Background: a spraying drone of 17.5 kg, filled, lands on two skids of round tube. Four soft feet on the skids' level runs take the shock and keep the tube off stones and mud.

Requirements:
- Tube: 20 mm outside, painted, straight where the foot sits. Between there and the nearer end it has two bends, through 124° and 38°, each of 60 mm radius at the tube's axis.
- The tube's axis stands 28 mm above level ground.
- Standing load 43 N on each foot; 129 N in a hard landing.
- It must not slide along the tube. A dealer may take the skid off to replace it.
- Wet crops, mud, spray liquid.
- Quantity: 8,000 a year.

A plain round sleeve has no right way up and can be turned when one side wears. It is bought as extruded foam tube and sawn to length, so it needs no tool.

The axis height sets the outside at 56 mm. That leaves 18 mm of foam under the tube to crush. The bore is 18 mm on a 20 mm tube, so the sleeve grips by its own stretch, without glue or clips. With the skid off, a dealer wets the tube with soapy water and pushes on a new one from the tube's nearer end, round both bends; the water must dry before the drone flies. In a bend the sleeve's outer side stretches by about 28 / 60 = 47%, so the foam must be a soft rubber one.

A length of 166 mm spreads the load: over the tube's shadow, 129 / (20 × 166) = 0.04 MPa in the hard landing and a third of that when standing.

The model, in CadQuery:

```python
"""Foam sleeve."""

import cadquery as cq

SKID_D = 20
FOAM_D = 56
FOAM_L = 166

FOAM_BORE = SKID_D - 2  # it grips by its stretch

result = (
    cq.Workplane("XY")
    .workplane(offset=-FOAM_L / 2)
    .circle(FOAM_D / 2)
    .circle(FOAM_BORE / 2)
    .extrude(FOAM_L)
)
```
